A juicer's motor hangs from a steel plate at four points, and each point needs an isolator between plate and housing. Measure down from the underside of the housing's deck. A round post, 7 mm across at its end, reaches 13 mm down. A 12 mm washer is screwed hard against that end. The plate is 1.5 mm thick, with its upper face 6 mm down and its lower face 7.5 mm down, and has a 10 mm hole round the post. At each point the plate presses down with up to 46 N and pulls sideways with about 3 N from the motor's torque. The motor turns at up to 12,000 rpm and may shift sideways by no more than 1.2 mm before it touches its shroud. The space is warm and can get damp. Quantity: 400,000 a year.

The isolator has to hold the plate both ways without rattling, so I make it one grooved rubber bush. EPDM stands the warmth and damp. It is compression moulded round a pin and parted through its axis, so the groove comes free.

The bore is 7 mm for the post. The neck is 10 mm and fills the plate's hole with a 1.5 mm wall. That thin wall keeps the sideways float small, because 1.2 mm of shift would have to crush it to a fifth.

The shoulders are 14 mm across, and one squeezes through the 10 mm hole at assembly. Free length is 14.4 mm in a 13 mm space. Each end is therefore squeezed by 0.7 mm, about a tenth of its rubber, and stays tight when the load reverses.

Under 46 N the lower shoulder bears on a 10 to 14 mm ring of 75 mm2, or 0.6 MPa, which is light for rubber.

The model, in OpenSCAD:

```openscad
// Damper, at its free length. z = 0 is the plate's lower face, 7.5 mm below the deck's underside, and z points up.

$fn = 96;

NOTCH_Z = 128;
NOTCH_LIP = 4;
DECK_Z = NOTCH_Z + NOTCH_LIP;
PLATE = 2.5;
CEILING = DECK_Z - PLATE;
MOUNT_Z = 122;
MOUNT_T = 1.5;
POST_D = 7;
POST_H = 13;
DAMPER_D = 14;
DAMPER_NECK = 10;
DAMPER_SQUEEZE = 0.7;

low = CEILING - POST_H - MOUNT_Z - DAMPER_SQUEEZE;
high = CEILING - MOUNT_Z + DAMPER_SQUEEZE;
r = DAMPER_D / 2;
neck = DAMPER_NECK / 2;
rounding = 1;

function arc(centre, radius, from, to) =
    [for (a = [from : 5 : to]) centre + radius * [cos(a), sin(a)]];

rotate_extrude()
    polygon(concat(
        [[POST_D / 2, low]],
        arc([r - rounding, low + rounding], rounding, -90, 0),
        [[r, 0], [neck, 0], [neck, MOUNT_T], [r, MOUNT_T]],
        arc([r - rounding, high - rounding], rounding, 0, 90),
        [[POST_D / 2, high]]
    ));
```
